A hydraulic cylinder hangs from this pin and raises one side of a tractor's front hitch. The cylinder rocks about 6° on it during each lift.

Stack along the pin, from the frame's outer face:
- 0 to 30 mm: side plate, 40 mm hole
- 30 to 160 mm: gap with the cylinder's eye, 128 wide, 40 mm bore
- 160 to 185 mm: lug, 40 mm hole

Requirements:
- carry 102 kN when lifting and up to 127 kN when the hitch presses down;
- go in from outside and come out again with hand tools;
- stay put under vibration, mud and washing.

We need 20 a year.

The eye is wide, so bending sets the material, not shear. Half of 127 kN acts on a lever of about 47 mm, between the support's middle and the middle of half the eye. That is 3.0 kN m, or 485 MPa in a 40 mm pin. Mild steel would bend. Tempered 42CrMo4 yields at about 650 MPa in this bar size. Shear is only 51 MPa.

The pin is turned from bar to 39.75 mm, so it slides by hand through three 40 mm holes that are never perfectly in line.

A 54 mm head, 8 mm thick, stops it at the outer face. A circlip holds the far end, in a 37.5 mm groove that starts at 188.2 mm, 3.2 mm past the lug. The shank runs on to 196 mm to back the groove. A groove right behind the lug, at 185.2 mm, would leave only 0.2 mm to spare, and rolled plates welded into a frame can stack up a millimetre or two over 185 mm, so the circlip might not go in. Shim washers with a 40 mm hole, between lug and circlip, take up the slack: 3 mm of them on a stack of 185 mm, 1 mm on one of 187 mm. Only the head and the tip's end face are painted, since paint on the shank would jam it. The bare shank is greased, or rust would jam it too.

The part in CadQuery (millimetres):

```python
"""Upper lift pin."""

import cadquery as cq

CIRCLIP = {40: (37.5, 1.75)}  # DIN 471: groove diameter, ring thickness
PLATE = 30
HITCH_Y = 390  # inner face of the front hitch's side plates
LIFT_Y = 325
LIFT_LUG_T = 25
SHIM_ROOM = 3  # for washers between lug and circlip: welded plates can stack up over their nominal size


def pin_profile(d, grip, edge=1.5):
    """A headed pin for a circlip: the head bears on z = 0."""
    groove, t = CIRCLIP[d]
    play = 0.25
    head_r, pin_r, groove_r = (d + 14) / 2, (d - play) / 2, groove / 2
    end = grip + 8
    return [
        (0, -8),
        (head_r - edge, -8),
        (head_r, -8 + edge),
        (head_r, 0),
        (pin_r, 0),
        (pin_r, grip + 0.2),
        (groove_r, grip + 0.2),
        (groove_r, grip + t + 0.3),
        (pin_r, grip + t + 0.3),
        (pin_r, end - edge),
        (pin_r - edge, end),
        (0, end),
    ]


lift_grip = PLATE + 2 * (HITCH_Y - LIFT_Y) + LIFT_LUG_T
profile = pin_profile(40, lift_grip + SHIM_ROOM)

result = cq.Workplane("XZ").polyline(profile).close().revolve(360, (0, 0, 0), (0, 1, 0))
```
